The crank of a fishing reel runs in a ball bearing sunk in an aluminium frame. This part keeps the bearing, and the crank with it, from being pulled out.

Measured from the crank's axis and from the frame's face:
- Bearing: 5 × 13 × 4 mm, its top flush with the face. Only its outer ring may be touched.
- The crank has a 9.8 mm collar that starts 0.5 mm above the face and turns.
- A ratchet of 12 mm radius turns 1.9 mm above the face. Everything, fastenings included, stays below it.
- Another plate swings nearby: toward its pivot, 23.7 mm away, the part may reach 8.7 mm from the axis. Elsewhere it may reach 12.5 mm.
- Pull along the crank: 100 N.
- The frame may be drilled and tapped.
- Wet with salt water; 3,000 a year.

With only 1.9 mm under the ratchet, I need a thin, strong plate and very low screw heads. The plate is 0.8 mm spring steel, 301, laser cut flat. Heads of 0.6 mm then leave 0.5 mm below the ratchet.

An 11 mm hole laps the 13 mm bearing by 1 mm all round and clears the turning collar by 0.6 mm. Round the hole runs a ring of 7.7 mm radius, so 2.2 mm wide at its narrowest, and it stays inside the 8.7 mm allowed toward the swinging plate.

Two ears opposite each other carry M2.5 screws at 9.2 mm radius, in 2.7 mm holes. They share the pull at 50 N each. The ears reach 11.9 mm, so they must be turned aside from the line to the swinging plate's pivot. Tangents join them to the ring, without notches.

The model, in CadQuery:

```python
"""Retainer. Holds the lower bearing's outer ring all round, and with it the crank."""

import math
import cadquery as cq


def polar(r, angle, about=(0, 0)):
    return about[0] + r * math.cos(math.radians(angle)), about[1] + r * math.sin(math.radians(angle))


RETAINER_T = 0.8
RETAINER_R = 9.2


def retainer_outline(big, small, length):
    """A circle between two small ones along X, and their tangents."""
    lean = math.degrees(math.acos((big - small) / length))
    right, left = (length, 0), (-length, 0)
    return (
        cq.Workplane("XY")
        .moveTo(*polar(big, lean))
        .threePointArc((0, big), polar(big, 180 - lean))
        .lineTo(*polar(small, 180 - lean, left))
        .threePointArc((-length - small, 0), polar(small, 180 + lean, left))
        .lineTo(*polar(big, 180 + lean))
        .threePointArc((0, -big), polar(big, -lean))
        .lineTo(*polar(small, -lean, right))
        .threePointArc((length + small, 0), polar(small, lean, right))
        .close()
    )


result = (
    retainer_outline(7.7, 2.7, RETAINER_R)
    .extrude(RETAINER_T)
    .faces(">Z")
    .workplane(origin=(0, 0, 0))
    .hole(11)
    .pushPoints([(RETAINER_R, 0), (-RETAINER_R, 0)])
    .hole(2.7)
)
```
